At each end of a magnet rotor a part is needed that closes off the magnets and gives the balancer somewhere to add weight. The rotor turns at 3,000 rpm.

- Shaft seat: 22.06 mm; the part is pressed on and must not slip.
- Rotor core: 38.6 mm outside, flat-ended, against the part's inner face.
- Magnets: between 38.6 and 44.6 mm diameter, their ends glued to the part.
- A thin sleeve, 44.6 mm inside, runs over magnets and part and is glued to the part.
- At the front, a 25 mm shaft collar bears on the outer face.
- The part must not short the magnets' field.
- Balancing putty is added by hand and must stay put.
- At most 1.5 mm of length at each end.
- Two a motor, 40,000 a year.

Steel would carry the magnets' field round their ends, so the ring is brass. It's flat, and at 40,000 a year I blank it from 1 mm C260 strip.

The bore is 22 mm on a 22.06 mm seat, a press fit. The outside is 44.54 mm, which leaves 0.03 mm a side for glue under the sleeve.

Ten 3.5 mm holes on a 33 mm circle take the putty. They end at a radius of 18.25 mm, inside the core's 19.3 mm, so the core closes each one from behind and makes it a pocket. The band outside them stays whole where the magnets are glued. Ten places put a pocket within 18° of any heavy or light spot, and two neighbours can share a correction.

CAD program (CadQuery, mm):

```python
"""Balance ring. Its holes take balancing putty."""

import cadquery as cq

POLES = 10
CORE_BORE = 22
GLUE = 0.03
SLEEVE_D, SLEEVE_T = 45, 0.2
BALANCE_T, BALANCE_CIRCLE, BALANCE_HOLE = 1, 33, 3.5

result = (
    cq.Workplane("XY")
    .circle(SLEEVE_D / 2 - SLEEVE_T - GLUE)
    .circle(CORE_BORE / 2)
    .polarArray(BALANCE_CIRCLE / 2, 0, 360, POLES)
    .circle(BALANCE_HOLE / 2)
    .extrude(BALANCE_T)
)
```
